- The shelf on which a canvas stands on an easel, 300 a year.
- Datum: top back edge of the tray's plate. The plate is 12 mm thick and 700 mm long; the shelf sits on its front, flush with its top. The canvas rests on both.
- Canvases are 18 to 40 mm deep, measured forward from about the datum.
- Six 3 × 30 mm screws come through the plate from behind, 7.5 mm down, at 125, 235 and 325 mm to each side of the middle.
- A block 93 mm wide props the shelf in the middle; its top is 15 mm down.
- A strip 10 mm thick and 21 mm high runs along the front and must stand 15 mm above the shelf to keep the canvas in.
- Load: 10 kg, anywhere across the depth.

Canvas depth sets the width. I place the front strip 45 mm from the datum, 5 mm more than the deepest canvas. With the strip's 10 mm and less the plate's 12 mm, the shelf is 43 mm wide.

It is ash, 700 mm long with the grain lengthwise, and 15 mm thick to land on the block. With the load right at the strip, 33 mm from the plate, the joint's back face sees 100 × 33 / (700 × 15² / 6) = 0.13 MPa, so glue and six screws are ample.

The strip sits in a rebate 10 mm wide and 6 mm deep along the top front edge, which leaves 15 mm of it standing and gives it a face to be glued against. The rebate runs out at both ends, so it is one straight pass of the router. The pilots in the back are 2 mm wide and 19.8 mm deep.

CAD program (FreeCAD, mm):

```python
"""Ledge. Its origin is the middle of its own top back edge, 12 mm in front of the datum; +y is forward."""

import FreeCAD as App
import Part
from FreeCAD import Vector

END_GAP = 1
LEDGE_SCREW = (3, 30)
PILOT_D = {3: 2, 3.5: 2.5, 4: 2.8, 5: 3.5, 6: 4.5}
SUNK = 0.8  # heads lie under the plate's back face
TRAY_W = 700
PLATE_T = 12
CANVAS_GAP, LIP_T = 45, 10  # from the datum to the front strip; the strip's thickness
LEDGE_T = 15
LIP_REBATE = 6
LEDGE_W = CANVAS_GAP + LIP_T - PLATE_T
LEDGE_SCREW_X = (125, 235, 325)  # to each side
LEDGE_SCREWS = sorted((side * x, -LEDGE_T / 2) for side in (-1, 1) for x in LEDGE_SCREW_X)


def pilot(screw, through):
    """Diameter and depth of the pilot hole for a screw that first passes through so much wood."""
    return PILOT_D[screw[0]], screw[1] + SUNK + END_GAP - through


profile = [
    (0, 0),
    (0, -LEDGE_T),
    (LEDGE_W, -LEDGE_T),
    (LEDGE_W, -LIP_REBATE),
    (LEDGE_W - LIP_T, -LIP_REBATE),
    (LEDGE_W - LIP_T, 0),
    (0, 0),
]
outline = Part.makePolygon([Vector(-TRAY_W / 2, y, z) for y, z in profile])
ledge = Part.Face(outline).extrude(Vector(TRAY_W, 0, 0))

pilot_d, pilot_depth = pilot(LEDGE_SCREW, PLATE_T)
ledge = ledge.cut(
    [
        Part.makeCylinder(pilot_d / 2, pilot_depth, Vector(x, 0, z), Vector(0, 1, 0))
        for x, z in LEDGE_SCREWS
    ]
)

result = ledge
Part.show(result)
```
